- Axle of one planet in a gearbox's fast stage, held at one end only.
- Datum: front face of the carrier plate. The plate is 4 mm thick, tempered steel, with a 4 mm reamed hole on an 18.9 mm radius, chamfered 0.2 mm at its rear mouth, which leaves room for a fillet under a shoulder.
- Planet: 6 mm wide, 6.81 mm bore, on loose 1 mm needles with 0.01 mm of play. It needs 0.2 mm of end float in all.
- One washer, 5 mm bore and 0.2 mm thick, lies between plate and planet. Nothing else stops the planet at the rear.
- A fixed wall stands 12 mm behind the datum. Around the pin, the sun's tips reach a 13.3 mm radius from the gearbox's axis and the housing starts at 24 mm.
- 309 N at peak, at the planet's middle; 1,600 rpm; grease.
- 6,000 pieces a year.

Something has to keep the planet on, and there is little room behind it. I give the pin a head, 9 mm across and 1 mm thick, whose inner face is the planet's rear thrust face. That saves a washer and a circlip, and ends 0.6 mm short of the wall. The planet goes on first, then the pin is pressed into the plate from behind.

The raceway is 6.81 − 2 − 0.01 = 4.8 mm. It ends in a shoulder that meets the plate, so the 6.4 mm between plate and head is ground into the pin and doesn't depend on the press. The seat is 4.02 mm. Bending there is 309 × 3.3 = 1,020 N mm, or 160 MPa, which a one-sided pin of this steel bears easily.

Needles and thrust face both need hardness, so it is 100Cr6, turned, hardened through and ground in one plunge.

CAD program (CadQuery, mm):

```python
"""Input pin."""

import cadquery as cq

SMALL_LEAD = 0.3
STEEL_PRESS = 0.02  # interference of ground pins in holes reamed to H6
INPUT_PIN_D = 4
INPUT_RACE_D = 4.8
INPUT_PLANET_W = 6
WASHER_T = 0.2
END_FLOAT = 0.1
PIN_HEAD_D, PIN_HEAD_T, PIN_FILLET = 9, 1, 0.15  # an input pin's head is its planet's rear thrust face
INPUT_WINDOW = INPUT_PLANET_W + WASHER_T + 2 * END_FLOAT
CARRIER_T = 4


def half_section(*corners):
    """The sketch of a turned piece, from corners given as (diameter, z)."""
    return cq.Workplane("XZ").polyline([(d / 2, z) for d, z in corners]).close()


def rims(piece, *places):
    """The circular edges at each (diameter, z)."""
    return piece.edges("%CIRCLE").filter(
        lambda e: any(abs(2 * e.radius() - d) < 1e-4 and abs(e.Center().z - z) < 1e-4 for d, z in places))


seat, head = INPUT_PIN_D + STEEL_PRESS, CARRIER_T + INPUT_WINDOW
end = head + PIN_HEAD_T
pin = half_section(
    (0, 0), (seat, 0), (seat, CARRIER_T), (INPUT_RACE_D, CARRIER_T), (INPUT_RACE_D, head), (PIN_HEAD_D, head),
    (PIN_HEAD_D, end), (0, end)).revolve(360, (0, 0, 0), (0, 1, 0))
pin = rims(pin, (seat, CARRIER_T), (INPUT_RACE_D, head)).fillet(PIN_FILLET)
pin = rims(pin, (seat, 0), (PIN_HEAD_D, end)).chamfer(SMALL_LEAD)

result = pin
```
